- Purpose: back up the side seam between the front and rear skirt of a robot, so that screws can draw both edges onto it. One stands on each side, mirrored.
- Datum: deck surface, at the foot of the stay's outer face.
- Deck: two M4 threads, 44 mm apart along the seam's side and 20 mm inboard. Their midpoint is the fore-and-aft zero.
- Skirt pads bear on the outer face. The M3 screws are square to that face, 7 mm to the rear of zero:

| Height | Inboard | Lean from upright |
|---|---|---|
| 132.2 | 19.8 | 31° |
| 272.2 | 85.4 | 18° |
| 427.2 | 121.0 | 7° |

- Load: screw clamping. The skirts are fixed to the frame elsewhere and carry a 20 N push themselves.
- Indoors, hidden. 2,000 a year.

The stay follows the skirt's flare as one strip of 2.28 mm steel, laser cut and then bent, so each screw meets a face that is square to it. M3 threads are tapped straight into the sheet, where they get about four and a half turns.

Each level has two threaded holes, 7 mm to either side of the middle. One piece therefore serves left and right, with one hole of each pair unused.

The foot is 58 mm wide to take the deck screws. Above it the strip narrows to 26 mm.

The stay is only a tie between the skirts. Standing alone, 20 N at the top screw would put about 340 MPa into the strip at its lowest pair of M3 holes, above the steel's 235 MPa yield. The skirts' own fixings must hold it in place.

The model, in build123d:

```python
"""Skirt stay. Each level has a hole to both sides of the middle, so that it serves left and right."""

from bisect import bisect
from build123d import *

WALL = 3.0
SLOT_HIGH = 200
SIDE_SCREW_Y, SIDE_SCREW_Z = 23, (340, 480, 635)  # behind each seam of the skirt
DECK_T = 4.76
SHEET_T = 2.28
DECK_Z = SLOT_HIGH + WALL
DECK_TOP = DECK_Z + DECK_T
ANGLE_FOOT = 28
ANGLE_BACK = 20
STAY = [(237, DECK_TOP), (237, 307), (174, 412), (126, 558), (114, 650)]  # x, z: a strip behind each seam of the skirt
STAY_Y, STAY_W, STAY_FOOT, STAY_FEET = 16, 26, 58, 44
X, Y, Z = Vector(1, 0, 0), Vector(0, 1, 0), Vector(0, 0, 1)
CUT, KEEP = Mode.SUBTRACT, Mode.INTERSECT


def along(line, at):
    """The first value of a straight line of two points, where its second is at."""
    (a, u), (b, v) = line
    return a + (b - a) * (at - u) / (v - u)


def both(points):
    """A right half, and back along its mirror image."""
    return [*points, *((-x, v) for x, v in reversed(points) if x)]


def grown(points, by, closed=False):
    """A line of points, moved to its left."""
    out = []
    for k, (u, v) in enumerate(points):
        a, b = (points[k - 1], points[(k + 1) % len(points)]) if closed else (points[max(k - 1, 0)], points[min(k + 1, len(points) - 1)])
        way = (Vector(u - a[0], v - a[1]).normalized() if a != (u, v) else Vector()) + (Vector(b[0] - u, b[1] - v).normalized() if b != (u, v) else Vector())
        g = (by(v) if callable(by) else by) * (2 / way.length if way.length > 1.01 else 1)
        out.append((u - way.normalized().Y * g, v + way.normalized().X * g))
    return out


def prism(axis, a, b, *runs):
    """An outline drawn across x (y, z), y (x, z) or z (x, y), from a to b along it. A list is a run of straight lines, a tuple a spline."""
    put = {"x": lambda u, v: Vector(a, u, v), "y": lambda u, v: Vector(u, a, v), "z": lambda u, v: Vector(u, v, a)}[axis]
    edges, runs = [], [type(run)(put(*p) for p in run) for run in runs]
    for run, after in zip(runs, [*runs[1:], runs[0]]):
        edges += [Edge.make_spline(list(run))] if isinstance(run, tuple) else [Edge.make_line(p, q) for p, q in zip(run, run[1:])]
        edges += [Edge.make_line(run[-1], after[0])] if (run[-1] - after[0]).length > 1e-6 else []
    return Solid.extrude(Face(Wire(edges)), {"x": X, "y": Y, "z": Z}[axis] * (b - a))


def stay_seat(z, y=SIDE_SCREW_Y):
    """The left stay's outer face at a height: z points out of the robot, x to the rear."""
    k = bisect([high for x, high in STAY], z)
    (x0, z0), (x1, z1) = STAY[k - 1:k + 1]
    return Plane((along(STAY[k - 1:k + 1], z), y, z), x_dir=Y, z_dir=(z1 - z0, 0, x0 - x1))


SIDES = (1, -1)  # the robot's left, then its right
STAYS = [Pos(s * STAY[0][0], STAY_Y, DECK_TOP) * Rot(0, 0, s * 90) for s in SIDES]


def holes(places, d, plane=Plane.XY, deep=60):
    with BuildSketch(plane.offset(-deep / 2)) as circles:
        with Locations(*places):
            Circle(d / 2)
    extrude(circles.sketch, deep, dir=plane.z_dir, mode=CUT)


def folded(points, t, width):
    """A strip bent to a radius of one thickness: points (y, z) run along one face, the other face lies to their left."""
    other = grown(points, t)
    with BuildSketch(Plane.YZ.offset(-width / 2)) as section:
        Polygon(*points, *other[::-1], align=None)
        for a, b, c, twin in zip(points, points[1:], points[2:], other[1:]):
            left = (b[0] - a[0]) * (c[1] - b[1]) > (b[1] - a[1]) * (c[0] - b[0])
            for p, r in ((b, 2 * t if left else t), (twin, t if left else 2 * t)):
                fillet(section.vertices().sort_by_distance(p)[0], r)
    extrude(section.sketch, width, dir=X)


def round_ends(part, t, r):
    """Rounds the four corners at the two ends of a bent strip."""
    ends = [f for f in part.faces().filter_by(GeomType.PLANE) if abs(f.normal_at().X) < 0.01 and len(f.edges()) == 4 and abs(min(e.length for e in f.edges()) - t) < 1e-3]
    fillet([e for f in ends for e in f.edges() if abs(e.length - t) < 1e-3], r)


with BuildPart() as part:
    folded([*((STAY[0][0] - x, z - DECK_TOP) for x, z in STAY[::-1]), (ANGLE_FOOT, 0)], SHEET_T, STAY_FOOT)
    add(prism("y", -9, 199, both([(STAY_FOOT, -1), (STAY_FOOT, 0), (STAY_W / 2, 54), (STAY_W / 2, 500)])), mode=KEEP)
    round_ends(part, SHEET_T, 3)
    holes([(s * STAY_FEET / 2, ANGLE_BACK) for s in SIDES], 4.5, deep=10)
    for z in SIDE_SCREW_Z:
        holes([(s * (SIDE_SCREW_Y - STAY_Y), 0) for s in SIDES], 3, Plane(STAYS[0].inverse() * stay_seat(z, STAY_Y).location), 10)

result = part.part
```
